Design the upper body of a child's wired handset, at most 100 x 40 mm. Datum: the floor under the middle of the button end; x runs lengthwise, z up.

- Two AA cells side by side, up to 14.5 x 50.5 mm, axes at z = 8.7; push-in contacts 0.3 mm thick, 9 mm high, 10 and 24.6 mm wide; springs 3 mm long as fitted.
- Two 5.7 mm buttons with 7.4 mm flanges at x = 9.8, y = ±6.5. Their flanges rest at z = 17.8. They must not jam when pressed askew.
- A switch board, 13.3 x 28.6 mm, top face at z = 9.3, centred at x = 8.3.
- Two covers from below, meeting this part at z = 6.5, with 2 mm screws at x = 6.3 and 73.8. The rear screw backs out but stays in its cover. That cover's 4.4 mm wide latch catches at z = 12 in the far end.
- A 0.9 x 1.8 mm lead, leaving at the button end.

It will be dropped. 20,000 a year.

Guides, contact slots and a latch in one piece, 20,000 times a year, call for injection moulding; ABS is chosen for its toughness in a drop.

The cells set the size. Side by side they take 29.1 mm, and with 1.3 mm walls the shell is 32 mm wide. Bay walls 54.7 mm apart hold the contacts in L-shaped channels. The whole is 81 mm long. The roof lies at 17.5 mm over the cells and steps up to 21.5 mm over the switches.

Each button runs in a collar with a 5.9 mm bore, 3.5 mm long, so it can tilt only a few degrees. Four ribs stop the board from above, and the front screw's boss passes through it.

Both screw bosses have a wider mouth, 2.3 mm; into the rear one the captive screw's thread backs out. The latch's window in the end wall needs a slide in the mould; all else draws straight, with 1 degree of draft outside and 0.5 on ribs. A notch of 2.1 x 1.1 mm lets the lead out.

CAD program (build123d, mm):

```python
"""Handset shell."""

import math
from build123d import *

HANDSET_L, HANDSET_W, HANDSET_R = 81, 32, 5.5
GRIP_H, HEAD_H, STEP_X = 17.5, 21.5, 21
TOP_R, BOTTOM_R, STEP_R = 3.5, 3, 4
SEAM_H = 6.5
COVER_PLAY = 0.2
SCALLOP_R, SCALLOP_DEPTH = 7, 1.3
WALL, DRAFT, RIB_DRAFT, ROOT_R = 1.3, 1, 0.5, 0.35
BUTTON_X = 9.8
BUTTON_Y = 6.5
BUTTON_HOLE_D, COLLAR_D, GUIDE_L = 5.9, 8, 3.5  # the collar that guides a button
FLANGE_T = 0.9
BUTTON_PLAY = 0.2  # between flange and collar, so that a button never holds its switch down
STOP_H = 0.4
COLLAR_Z = HEAD_H - GUIDE_L
BUTTON_Z = COLLAR_Z - BUTTON_PLAY - FLANGE_T - STOP_H
LEAD_NOTCH_W, LEAD_NOTCH_H = 2.1, 1.1  # for the flat lead
CASE_PILOT_D = 1.6
BOSS_D = 4.1
BOSS_Z = 5
FRONT_SCREW_X = 6.3
REAR_SCREW_X = 73.8
THREAD_ROOM_D = 2.3
THREAD_ROOM_Z = 10.2
RIB_XS, RIB_T, RIB_IN = (6, 11.5), 1.1, 12.2  # these ribs stop the board from above
LATCH_WINDOW = (5.2, 10.2, 13.8)  # its width, foot and top on the outside
SILL_Z, SILL_LAND = 12, 1  # the window's foot rises inward to this sill
RIM_T, RAMP_RUN = 1, 0.8  # from the rim to the sill the wall leans in, along the path of the latch as its cover swings shut
SILL_X = HANDSET_L - SCALLOP_DEPTH - RIM_T - RAMP_RUN
TONGUE_X = SILL_X - COVER_PLAY
CELL_L = 50.3
CELL_Y = 7.3
BAY_WALL_T, BAY_FRONT, BAY_EDGE_Z = 1.2, 16.8, BOSS_Z
STRIP_T = 0.3
CLIP_W = 10
CLIP_H = 9
CLIP_PLAY = 0.1
CHANNEL_T = 0.9  # the side and the lip of each channel that forms a slot
DIMPLE_H = 0.6
SPRING_FITTED = 3
CELLS_FROM = BAY_FRONT + CLIP_PLAY + STRIP_T
CELLS_TO = CELLS_FROM + DIMPLE_H + CELL_L + SPRING_FITTED
BAY_REAR = CELLS_TO + STRIP_T + CLIP_PLAY
SWITCH_H = 6.5
TRAVEL = 0.7  # of a button: all that the switch allows, 0.3 past its change-over
BOARD_TOP = BUTTON_Z - TRAVEL - SWITCH_H
UP = (Align.CENTER, Align.CENTER, Align.MIN)


def scallop(inset, way):
    """The finger scallop in the rear end, which deepens away from the seam."""
    with BuildPart() as part:
        with BuildSketch(Plane.XY.offset(SEAM_H)):
            with Locations((HANDSET_L + SCALLOP_R - SCALLOP_DEPTH, 0)):
                Circle(SCALLOP_R + inset)
        extrude(amount=way * HEAD_H, taper=-DRAFT)
    return part.part


def seam_outline(inset):
    with BuildSketch(Plane.XY.offset(SEAM_H)) as sketch:
        with Locations((HANDSET_L / 2, 0)):
            RectangleRounded(HANDSET_L - 2 * inset, HANDSET_W - 2 * inset, HANDSET_R - inset)
    return sketch.sketch


def shell_form(inset):
    """The handset above its seam, inset all round."""
    crest, drop = STEP_X - inset * math.tan(math.radians(22.5)), HEAD_H - GRIP_H
    with BuildPart() as form:
        extrude(seam_outline(inset), amount=HEAD_H - inset - SEAM_H, taper=DRAFT)
        with BuildSketch(Plane.XZ) as step:
            Polygon((0, 0), (HANDSET_L, 0), (HANDSET_L, GRIP_H - inset), (crest + drop, GRIP_H - inset),
                    (crest, HEAD_H - inset), (0, HEAD_H - inset), align=None)
            fillet(step.vertices().sort_by_distance((crest, HEAD_H - inset, 0))[0], STEP_R - inset)
            fillet(step.vertices().sort_by_distance((crest + drop, GRIP_H - inset, 0))[0], STEP_R / 2 + inset)
        extrude(amount=HANDSET_W, both=True, mode=Mode.INTERSECT)
        crown = [e for e in form.edges() if e.bounding_box().min.Z > GRIP_H - inset - 0.1]
        across = [e for e in crown if e.bounding_box().size.Y > HANDSET_W / 2 and HANDSET_R < e.center().X < HANDSET_L / 2]
        fillet([e for e in crown if e not in across], TOP_R - inset)
        add(scallop(inset, 1), mode=Mode.SUBTRACT)
    return form.part


def tray_form(inset):
    """The handset below its seam, inset all round."""
    with BuildPart() as form:
        extrude(seam_outline(inset), amount=inset - SEAM_H, taper=DRAFT)
        fillet(form.edges().group_by(Axis.Z)[0], BOTTOM_R - inset)
        add(scallop(inset, -1), mode=Mode.SUBTRACT)
    return form.part


def rib_feet(z, inner, outer):
    """Where the board's four ribs cross the height z."""
    with BuildSketch(Plane.XY.offset(z)) as sketch:
        with Locations(*[(x, side * (inner + outer) / 2) for x in RIB_XS for side in (-1, 1)]):
            Rectangle(RIB_T, outer - inner)
    return sketch.sketch


def roots(part, hollow):
    """The edges where ribs and bosses stand on the flat floor or roof of a hollow."""
    flats = [face for face in hollow.faces().filter_by(Plane.XY) if abs(face.center().Z - SEAM_H) > WALL]
    return [edge for flat in flats for edge in part.edges().filter_by_position(Axis.Z, flat.center().Z - 0.01, flat.center().Z + 0.01)
            if flat.is_inside(edge @ 0.5) and flat.outer_wire().distance_to(edge @ 0.5) > ROOT_R]


def contact_channels(width):
    """Two L-shaped channels on a bay wall at x = 0, and the slot between them, which takes a contact of this width."""
    gap, span = STRIP_T + 2 * CLIP_PLAY, width + 2 * CLIP_PLAY
    with BuildPart() as channels:
        with BuildSketch(Plane.XY.offset(BAY_EDGE_Z)):
            with GridLocations(1, span, 1, 2):
                Rectangle(gap + CHANNEL_T, 2 * CHANNEL_T, align=(Align.MIN, Align.CENTER))
        extrude(amount=HEAD_H, taper=-RIB_DRAFT)
    with BuildPart() as slot:
        with BuildSketch(Plane.XY.offset(BAY_EDGE_Z)):
            Rectangle(gap, span, align=(Align.MIN, Align.CENTER))
        extrude(amount=CLIP_H, taper=RIB_DRAFT)
    return channels.part - slot.part


def latch_window(reach):
    """The window for the battery cover's barb, from inside the shell to this far beyond its end."""
    width, foot, top = LATCH_WINDOW
    with BuildPart() as window:
        with BuildSketch(Plane.XZ):
            Polygon((TONGUE_X, SILL_Z), (SILL_X + SILL_LAND, SILL_Z), (HANDSET_L - SCALLOP_DEPTH, foot), (HANDSET_L + reach, foot),
                    (HANDSET_L + reach, top), (TONGUE_X, top), align=None)
        extrude(amount=width / 2, both=True)
    return window.part


def latch_ramp():
    """The stretch of the rear wall that leads the barb from the rim up to the sill."""
    lean = (GRIP_H - SILL_Z) * math.tan(math.radians(DRAFT))
    with BuildPart() as ramp:
        with BuildSketch(Plane.XZ):
            Polygon((SILL_X + RAMP_RUN, SEAM_H), (HANDSET_L, SEAM_H), (HANDSET_L, GRIP_H), (SILL_X - lean, GRIP_H), (SILL_X, SILL_Z), align=None)
        extrude(amount=LATCH_WINDOW[0] / 2, both=True)
    return ramp.part


terminal_channels, link_channels = contact_channels(CLIP_W), contact_channels(CLIP_W + 2 * CELL_Y)
with BuildPart() as ribs:
    for x in (BAY_FRONT - BAY_WALL_T / 2, BAY_REAR + BAY_WALL_T / 2):  # the end walls of the cell bay
        with BuildSketch(Plane.XY.offset(BAY_EDGE_Z)):
            with Locations((x, 0)):
                Rectangle(BAY_WALL_T, HANDSET_W)
        extrude(amount=HEAD_H, taper=-RIB_DRAFT)
    with BuildSketch(Plane.XY.offset(BOSS_Z)):
        with Locations((FRONT_SCREW_X, 0), (REAR_SCREW_X, 0)):
            Circle(BOSS_D / 2)
    extrude(amount=HEAD_H, taper=-RIB_DRAFT)
    with BuildSketch(Plane.XY.offset(COLLAR_Z)):  # collars that guide the buttons
        with Locations((BUTTON_X, -BUTTON_Y), (BUTTON_X, BUTTON_Y)):
            Circle(COLLAR_D / 2)
    extrude(amount=HEAD_H, taper=-DRAFT)
    extrude(rib_feet(BOARD_TOP, RIB_IN, HANDSET_W / 2), amount=HEAD_H, taper=-RIB_DRAFT)
with BuildPart() as channels:
    with Locations((BAY_FRONT, -CELL_Y), (BAY_FRONT, CELL_Y)):
        add(terminal_channels)
    with Locations(Location((BAY_REAR, 0), 180)):
        add(link_channels)
hollow = shell_form(WALL)
with BuildPart() as shell:
    add(shell_form(0) - hollow)
    add(ribs.part & shell_form(WALL / 2))
    fillet(roots(shell, hollow), ROOT_R)
    add(ribs.part & tray_form(WALL + COVER_PLAY))  # below the seam the bay's walls locate the covers
    add(channels.part & shell_form(WALL / 2))
    add(channels.part & tray_form(WALL + COVER_PLAY))
    for x, roof in ((FRONT_SCREW_X, HEAD_H), (REAR_SCREW_X, GRIP_H)):  # stepped holes for the screws
        for d, top in ((CASE_PILOT_D, roof - WALL), (THREAD_ROOM_D, THREAD_ROOM_Z)):
            with BuildSketch(Plane.XY.offset(BOSS_Z)):
                with Locations((x, 0)):
                    Circle(d / 2)
            extrude(amount=top - BOSS_Z, taper=RIB_DRAFT, mode=Mode.SUBTRACT)
    with Locations((BUTTON_X, -BUTTON_Y, COLLAR_Z), (BUTTON_X, BUTTON_Y, COLLAR_Z)):
        Cylinder(BUTTON_HOLE_D / 2, HEAD_H, align=UP, mode=Mode.SUBTRACT)
    with Locations((0, 0, SEAM_H)):
        Box(3 * WALL, LEAD_NOTCH_W, LEAD_NOTCH_H, align=UP, mode=Mode.SUBTRACT)
    with Locations((SILL_X, 0, SEAM_H)):
        Box(2 * RAMP_RUN, LATCH_WINDOW[0], SILL_Z - SEAM_H, align=UP, mode=Mode.SUBTRACT)
    add(latch_ramp() & shell_form(WALL / 2))
    add(latch_window(WALL), mode=Mode.SUBTRACT)

result = shell.part
```
